Two slits in the front of an air conditioner's indoor unit show its run and timer lamps, and the upper one also lets in the remote's infrared signal. We need the piece that carries light between the slits and the board behind them, 200,000 a year.

Measure x from the wall, y from mid-length, z from the underside, in mm. The slits are centred at y 364, z 27 and 33.5. They are 14 wide and 2.4 high at x 146 and open outward by 0.6° a side, so the upper one is 14.4 x 2.8 at the front. The front surface is a cylinder of radius 180 about x 59.5, z 180. The board's front face is at x 141.6. The receiver's lens sits a little higher than the upper slit, while the signal mostly comes from below, from up to 5 m. The frame offers a 5.8 mm boss, its end at x 149, y 376.5, z 37, with a 2.3 mm pilot hole.

Light has to cross from the board to a curved front, so each slit gets a solid clear blade. Polystyrene is clear and moulds well against a polished cavity, and one moulding holds both blades on a 2 mm plate at x 147 to 149.

The blades are 13.7 x 2.2 mm at the root, which leaves 0.15 mm at each end of the slit's narrow end and 0.1 above and below. They taper slightly outward for the mould, and end on the 180 mm radius, flush with the front. The lower one is therefore about 5 mm long and the upper about 15. As the slits widen outward, the gap round the blade grows to 0.25 to 0.3 mm at the front of the lower slit, and to 0.45 to 0.5 at the upper.

The upper blade is 1.8 mm taller at its root and merges into the plain blade about 8 mm out. This sloping top turns rays that climb from below toward the higher lens.

A lug with a 3.3 mm hole reaches sideways to the boss, for a 2.9 mm tapping screw from behind. The gate is on this lug, away from the light.

The part in OpenSCAD (millimetres):

```openscad
// Light guide. A blade in each window carries the lamps' light out and the remote's in.

$fn = 96;

DRAFT = 0.6;
SLOPE = tan(DRAFT);
BELLY = [59.5, 180];
BELLY_R = 180;
LAMP_X = 147;
LAMP_Y = 364;
LAMP_Z = [27, 33.5];
LAMP_WINDOW = [14, 2.4];
GUIDE_PLATE = 2;
GUIDE_SCREW = [376.5, 37];
GUIDE_FLARE = [13, 1.8];
BLADE = 20;

width = LAMP_WINDOW[0];
height = LAMP_WINDOW[1];
run = GUIDE_FLARE[0];
rise = GUIDE_FLARE[1];

root = LAMP_X + GUIDE_PLATE;
half = (width - 0.3) / 2;
flare_height = height / 2 - 0.1 + rise;

// Side views, in x and z
module plate() {
    translate([LAMP_X, LAMP_Z[0] - height / 2 + 0.1])
        square([GUIDE_PLATE, LAMP_Z[1] - LAMP_Z[0] + height - 0.2 + rise]);
}

module blade() {
    thick = height / 2 - 0.1;
    thin = thick - BLADE * SLOPE;
    polygon([
        [-GUIDE_PLATE, -thick], [0, -thick], [BLADE, -thin],
        [BLADE, thin], [0, thick], [-GUIDE_PLATE, thick]
    ]);
}

module flare() {
    polygon([[-GUIDE_PLATE, 0], [-GUIDE_PLATE, flare_height], [0, flare_height], [run, 0]]);
}

module belly() {
    translate(BELLY) circle(r = BELLY_R, $fn = 720);
}

module side() {
    intersection() {
        union() {
            plate();
            for (lamp_z = LAMP_Z)
                translate([root, lamp_z]) blade();
            // The upper blade flares toward the receiver, and turns light that comes from below onto its lens
            translate([root, LAMP_Z[1]]) flare();
        }
        belly();
    }
}

// Top view of plate and blades, in x and y
module plan() {
    tip = half - BLADE * SLOPE;
    translate([root, LAMP_Y])
        polygon([
            [-GUIDE_PLATE - 1, -half], [0, -half], [BLADE, -tip],
            [BLADE, tip], [0, half], [-GUIDE_PLATE - 1, half]
        ]);
}

// Lug with its screw hole, in y and z
module lug() {
    difference() {
        hull()
            for (end = [[0, 0], [-6, -4]])
                translate(GUIDE_SCREW + end) circle(d = 7);
        translate(GUIDE_SCREW) circle(r = 1.65);
    }
}

union() {
    intersection() {
        translate([0, LAMP_Y, 0])
            rotate([90, 0, 0])
                linear_extrude(width + 2, center = true) side();
        linear_extrude(2 * LAMP_Z[1]) plan();
    }
    translate([LAMP_X, 0, 0])
        rotate([90, 0, 90])
            linear_extrude(GUIDE_PLATE) lug();
}
```
